A slider, sprung upward, keeps a lock's handle shut. Three things must be able to push it down: a motor's nut, a key cam and the handle's own tab as it shuts.

Measure x forward from the door's outer face and z from the lower end of the handle's tab. The tab's front is at x = 7.5, with a 5 mm gap before it, 2.7 mm high. Guide channels, 8.5 mm wide, span x = 4.8 to 17 below and above the handle. A rib above z = -5.7, forward of x = 12.6, ends the upward travel; 5 mm of downward travel is free. The 6 mm spring, 5 N, stands at x = 10.9 on z = -21.8. The nut waits at z = 46.8.

The handle's barrel fills x over -2.5 from z = 0 to 31, but its underside slopes up rearward from the tab's end to z = 4.6 at the back. The cam behind it reaches x = -8, its flat at z = 12.2. A cover lies at x = -14.5; the door's cut-out ends at z = -8.8. A sensor beside the slider reads a 4 x 2 mm magnet in it, at x = -8.5 and z = 36.2.

The tab pulls with 147 N. Knocks and magnets must not move it. 10,000 a year.

The barrel stands between the hook and the nut, so the slider goes round behind it as a C. A web runs back under the barrel, a 3.5 mm spine rises at x = -12 to -8.5, and an arm returns to a head under the nut.

The hook overlaps the tab by 2.2 mm and is 4.1 mm thick. At 147 N, 2.1 mm above its root, it sees 147 x 2.1 / 22.4 = 14 MPa. Strength is easy, so weight and magnetism choose the material: aluminium A380. The sensor's magnet, about 0.024 A·m² in neodymium, would need a field gradient of 5 / 0.024 = 208 T/m to beat the spring; a hand magnet outside the lock gives a tenth of that at most. At about 10 g, the 5 N spring holds it to roughly 50 g of shock.

A ledge on the spine lies 0.7 mm under the cam's flat. Its front is sloped. So is the hook's front edge, from z = 0.4 up: as the handle shuts, the slope under its barrel runs onto that edge and presses the slider down. A square tab, ending at z = 0, would butt against the hook. Behind the door the web is raised 1 mm, which keeps it 0.8 mm above the cut-out's edge at full travel.

The body is one 8 mm thick profile, so it die-casts in a plain two-part die with 1.5° of draft from the middle.

CAD program (CadQuery, mm):

```python
"""Blocker, the brief's slider. x is the brief's; z = 0 lies 31.3 mm below the tab's lower end."""

import cadquery as cq

WALL = 2
DRAFT = 1
SIDE_DRAFT = 1.5
PIVOT_X, PIVOT_Z = 23, 148.3
FLOOR = 19
PLAY = 0.2
CORE_DROP = 100
LOBE_PITCH = 9.5
PLUG_DROP = CORE_DROP + LOBE_PITCH / 2
BARREL_END = -25.5
TAB_DROP = 117
TAB_X = -15.5
TAB_GAP = 5
MAGNET_D = 4
MAGNET_T = 2
HUB_PROUD = 1.5
LOBE_L = 4
MECH_BACK, MECH_FRONT = 4.8, FLOOR - WALL
MECH_X = (MECH_BACK + MECH_FRONT) / 2
BLOCKER_W, BLOCKER_T, SPINE_T, BLOCKER_STROKE = 8, 3, 3.5, 5
HOOK_OVERLAP, HOOK_GAP, HOOK_FLAT, LEDGE_RAMP = 2.2, 0.6, 2.2, 2.2
TAIL_Z = 18
SPRING_TOP = 23
GUARD_Z = 25.5
WEB_Z = 27.3
ARM_Z = 68
WEB_RISE = 1  # behind the door's face the web clears the cut-out's edge and the cover over the whole stroke
BLOCKER_TOP = ARM_Z + BLOCKER_T + BLOCKER_STROKE + 2  # the head keeps its guide at the end of the stroke
LEDGE_X, LEDGE_Z = PIVOT_X + BARREL_END - HUB_PROUD - 0.4, PIVOT_Z - PLUG_DROP - 0.7
SPINE_X, MAGNET_BOSS = LEDGE_X - LOBE_L - SPINE_T - 0.1, 7
BLOCKER_MAGNET = SPINE_X + MAGNET_BOSS / 2, ARM_Z + BLOCKER_T - MAGNET_BOSS / 2
SPRING_D = 6
WORM_D = 7


def blocker_profile():
    """The locked blocker from the side: hook under the barrel, ledge under the key cam, boss for the magnet, head under the nut."""
    back, front, tab = MECH_BACK + 0.15, MECH_FRONT - 0.15, PIVOT_X + TAB_X
    hook, stem, top = tab + HOOK_GAP, tab + TAB_GAP - 0.3, PIVOT_Z - TAB_DROP + HOOK_OVERLAP
    spine, web, arm, seat = SPINE_X + SPINE_T, WEB_Z + BLOCKER_T, ARM_Z + BLOCKER_T, SPRING_D / 2 + PLAY
    return [(back, TAIL_Z), (MECH_X - seat, TAIL_Z), (MECH_X - seat, SPRING_TOP), (MECH_X + seat, SPRING_TOP), (MECH_X + seat, TAIL_Z), (front, TAIL_Z),
            (front, GUARD_Z), (stem, GUARD_Z), (stem, top - 1.8), (hook + HOOK_FLAT, top), (hook, top), (hook, web), (back, web), (0, web + WEB_RISE),
            (LEDGE_X, web + WEB_RISE), (LEDGE_X, LEDGE_Z - LEDGE_RAMP), (LEDGE_X - LEDGE_RAMP, LEDGE_Z), (spine, LEDGE_Z),
            (spine, arm - MAGNET_BOSS), (SPINE_X + MAGNET_BOSS, arm - MAGNET_BOSS), (SPINE_X + MAGNET_BOSS, ARM_Z),
            (front, ARM_Z), (front, BLOCKER_TOP), (back, BLOCKER_TOP), (back, arm), (SPINE_X, arm),
            (SPINE_X, WEB_Z + WEB_RISE), (0, WEB_Z + WEB_RISE), (MECH_BACK - WALL, WEB_Z), (back, WEB_Z)]


corners = blocker_profile()
profile = cq.Sketch().polygon(corners + corners[:1]).vertices().fillet(0.4)

# a window that lightens the head, with corners of radius 1
window_z0, window_z1 = ARM_Z + BLOCKER_T, BLOCKER_TOP - 2.5
window = (
    cq.Workplane("XZ")
    .center(MECH_X, (window_z0 + window_z1) / 2)
    .rect(WORM_D - 2, window_z1 - window_z0 - 2)
    .offset2D(1)
    .extrude(BLOCKER_W / 2, taper=-SIDE_DRAFT)
)

magnet = (
    cq.Workplane("ZX", origin=(BLOCKER_MAGNET[0], BLOCKER_W / 2 - MAGNET_T, BLOCKER_MAGNET[1]))
    .circle((MAGNET_D + 0.1) / 2)
    .extrude(MAGNET_T, taper=-2 * DRAFT)
)

# both sides taper away from the middle plane
blocker = (
    cq.Workplane("XZ")
    .placeSketch(profile)
    .extrude(BLOCKER_W / 2, taper=SIDE_DRAFT)
    .cut(window)
    .mirror("XZ", union=True)
    .cut(magnet)
)

result = blocker
```
